How far has the wheel steered? An absolute encoder answers that, and this gear drives it from the wheel's turret. It carries no load except the encoder's own friction.

Heights are from the upper face of the turret's teeth.
- Turret: 96 teeth, module 2.5, 20°, 20 mm wide downward from 0, each tooth 0.12 mm thin at the pitch circle. Axes are 145 mm apart.
- Encoder shaft: 10 mm in diameter, coming down from above and ending at -22 mm. It has a flat over its last 12 mm.
- A fixed plate lies 4 mm above the datum.

The turret swings ±105° at 45°/s. Play between the gears may cost 0.2° of steering angle at most. The mesh is open to concrete dust and will not be greased reliably. We need 40 a year.

At 145 mm between axes, module 2.5 leaves 116 teeth in all, so this gear has 20. It turns 4.8 times as fast as the turret, only 36 rpm.

With next to no load and no dependable grease, acetal is the right material: it runs dry against steel. The blank is turned from rod and the teeth are hobbed, so no mould is needed for 40 a year.

The teeth are 10 mm wide, half the turret's width, which is plenty for turning an encoder. Each is 0.12 mm thin like the turret's. The total play of 0.24 mm at a radius of 120 mm is 0.11° of steering, inside the 0.2°.

Below the teeth a 26 mm hub reaches down to the shaft's end. It clears the turret's tips by more than 9 mm. An M4 set screw in it, 16 mm below the datum, bears on the shaft's flat. The 10 mm bore is reamed and has a lead-in.

CAD program (FreeCAD, mm):

```python
"""Encoder gear, drawn upside down: z = 0 is the upper face of the turret's teeth, and +z points down."""

import math
import FreeCAD as App
import Part
from FreeCAD import Vector

LEAD_IN = 0.5  # chamfer at the mouth of every seat
GEAR_FACE = 20
STEER_M = 2.5
PINION_TEETH = 20
BACKLASH = 0.12
ENCODER_SHAFT = 10

PX = Vector(1, 0, 0)
PZ = Vector(0, 0, 1)


def teeth(module, count, height):
    """An involute gear, 20 degrees, with a tooth on +x."""
    pitch, tip, root = module * count / 2, module * (count / 2 + 1), module * (count / 2 - 1.25)
    base = pitch * math.cos(math.radians(20))

    def roll(r):
        t = math.acos(min(base / r, 1))
        return math.tan(t) - t

    def half(r):
        return (math.pi * module / 2 - BACKLASH) / (2 * pitch) + roll(pitch) - roll(r)

    def polar(r, t):
        return Vector(r * math.cos(t), r * math.sin(t), 0)

    low, middle = max(base, root), math.pi / count
    flank = [polar(r, half(r) - middle) for r in (low, pitch, tip + 0.1)]
    foot = polar(root, half(low) - middle)

    # One side of the gap between two teeth, from the root outwards
    side = [Part.LineSegment(Vector(root, 0, 0), foot).toShape()]
    if low > root:
        side.append(Part.LineSegment(foot, flank[0]).toShape())
    side.append(Part.Arc(*flank).toShape())
    side.append(Part.LineSegment(flank[2], Vector(tip + module, 0, 0)).toShape())
    # The other side, from the tip back to the root
    other = [edge.mirror(Vector(0, 0, 0), Vector(0, 1, 0)) for edge in reversed(side)]
    gap = Part.Face(Part.Wire(side + other)).extrude(Vector(0, 0, height))

    # The blank's seam lies in a gap, so that every tooth keeps a whole tip
    start, step = math.degrees(middle), 360 / count
    blank = Part.makeCylinder(tip, height).rotated(Vector(0, 0, 0), PZ, start)
    return blank.cut([gap.rotated(Vector(0, 0, 0), PZ, start + i * step) for i in range(count)])


gear = teeth(STEER_M, PINION_TEETH, GEAR_FACE / 2)
drum = Part.makeCylinder(26 / 2, 22 - GEAR_FACE / 2, Vector(0, 0, GEAR_FACE / 2))
gear = gear.fuse(drum).removeSplitter()

# Seat of the encoder's shaft
gear = gear.cut(Part.makeCylinder(ENCODER_SHAFT / 2, 22))
gear = gear.cut(Part.makeCone(ENCODER_SHAFT / 2 + LEAD_IN, ENCODER_SHAFT / 2 - LEAD_IN, 2 * LEAD_IN))

# Cross bore, from the +x side to the axis
gear = gear.cut(Part.makeCylinder(4 / 2, 13, Vector(0, 0, 16), PX))

result = gear
Part.show(result)
```
